Under a camera drone, payload rails run through rubber grommets, and this part ties one grommet to a flat 2 mm plate. The rail's axis lies 12 mm from the plate's face and parallel to it. The grommet has a groove 14 mm in diameter at its root and 4.4 mm wide, between lips 16 mm across. The plate has two 2.7 mm holes, 14.6 mm apart across the rail and centred over it. The payload weighs 22 N; in a 3 g landing two of these parts may carry all of it, 33 N each. The same part serves above and below the rail, so 24,000 are needed a year.

At 24,000 a year a small moulding is the obvious route, and glass-filled nylon takes thread-forming screws directly, so no nuts are needed.

The shape is a ring that runs into a square foot 20 mm wide. The ring is 3 mm thick round the 14 mm bore and 4.4 mm long, which fills the grommet's groove. At 33 N its two sides see 33 / (2 × 3 × 4.4) = 1.3 MPa of tension. Bending counts for more: a thin ring of 8.5 mm mean radius, pulled at one point, sees 0.318 × 33 × 8.5 = 89 N mm there, or 89 / (4.4 × 3² / 6) = 13.5 MPa, and the rubber spreads the load and lowers that. Moist glass-filled nylon breaks at about 100 MPa, so the screws set the size, not the ring.

Two 1.75 mm pilot holes, 7.2 mm deep, take 2.2 × 8 mm screws, which bite 6 mm after passing the plate. The holes stand beside the bore and stop about 1 mm short of it. The tool opens along the rail, with draft both ways from the middle on the outside, and one slide forms both pilots. The bore is straight: each half of the tool forms only 2.2 mm of it, which comes free without draft. A 0.4 mm chamfer on the bore helps the rubber in.

The model, in build123d:

```python
"""Hanger. Carries a rail in a grommet, under the hub or over the battery tray. The rail lies along Z."""

from build123d import *

DRAFT = 0.6  # degrees, on the outer walls
HANGER_H, HANGER_W, HANGER_T, HANGER_BORE, HANGER_SCREW, HANGER_PILOT = 12, 20, 4.4, 14, 7.3, 1.75
HANGER_PILOT_L = 7.2


def pair(x, y):
    return [(x, y), (x, -y)]


with BuildPart() as hanger:
    with BuildSketch() as section:
        Circle(HANGER_W / 2)
        Rectangle(HANGER_W, HANGER_H, align=(Align.CENTER, Align.MIN))
    extrude(section.sketch, HANGER_T / 2, both=True, taper=DRAFT)
    Hole(HANGER_BORE / 2)
    chamfer(hanger.edges().filter_by(GeomType.CIRCLE).filter_by(lambda e: abs(e.radius - HANGER_BORE / 2) < 1e-3), 0.4)
    with Locations(Plane.ZX.offset(HANGER_H)):
        with Locations(*pair(0, HANGER_SCREW)):
            Hole(HANGER_PILOT / 2, HANGER_PILOT_L)

result = hanger.part
```
